For the rollers that stretch film on a wrapping robot, please design the body between the two end journals.

The journals are steel. Each has a plug of 57.09 mm diameter, 20 mm long, behind a 64 mm flange, and the flanges' inner faces must be 507 mm apart. The journals turn in bearings whose middles lie 23 mm beyond these faces, so 553 mm apart. Over the body goes a polyurethane sleeve, 505 mm long with a 64 mm bore, which is bonded on.

Film 500 mm wide runs over the roller. At the motor's peak the film bends the roller with up to 650 N, and the roller must pass on 20 Nm. It turns at up to 430 rpm and changes speed at every corner of the load, so keep it light. 600 a year.

Light and round points to aluminium tube. Drawn 6061-T6 of 64 mm outside and 4 mm wall already has the sleeve's bore size, so the outside stays as drawn and only the ends are machined.

Each end is faced to give 507 mm, and bored to 57 mm for a depth of 21 mm. The plug is 0.09 mm larger and is pressed in, which carries the torque without pins or screws. The extra 1 mm of depth makes sure that the flange seats on the tube's face, not the plug on the bottom. The bore takes 0.5 mm off the wall, enough to clean up the drawn inside, and 3.5 mm remain. A small chamfer starts the plug.

Bending is slight: 650 N spread over the film's 500 mm, between bearings 553 mm apart, gives 49 Nm and 4.6 MPa, and the middle moves about 0.07 mm.

CAD program (build123d, mm):

```python
"""Roller tube."""

from functools import cache
from build123d import *

FLOOR_Z = 108
ROOF_Z = 649
ROLLER_TUBE = 64
ROLLER_WALL = 4
ROLLER_BORE = 57
ROLLER_END = 17
ROLLER_PLUG = 20


def spun(*profile):
    """A solid of revolution about z, from (radius, z) corners."""
    return Solid.revolve(Face(Wire.make_polygon([(r, 0, z) for r, z in profile])), 360, Axis.Z)


ROLLER_L = ROOF_Z - FLOOR_Z - 2 * ROLLER_END


@cache
def make_roller_tube():
    r, seat, deep = ROLLER_TUBE / 2, ROLLER_BORE / 2, ROLLER_PLUG + 1
    end = [(r - ROLLER_WALL, deep), (seat, deep), (seat, 0.5), (seat + 0.5, 0), (r, 0)]
    with BuildPart() as part:
        add(spun(*end, *[(a, ROLLER_L - z) for a, z in end[::-1]]))
    return part.part


result = make_roller_tube()
```
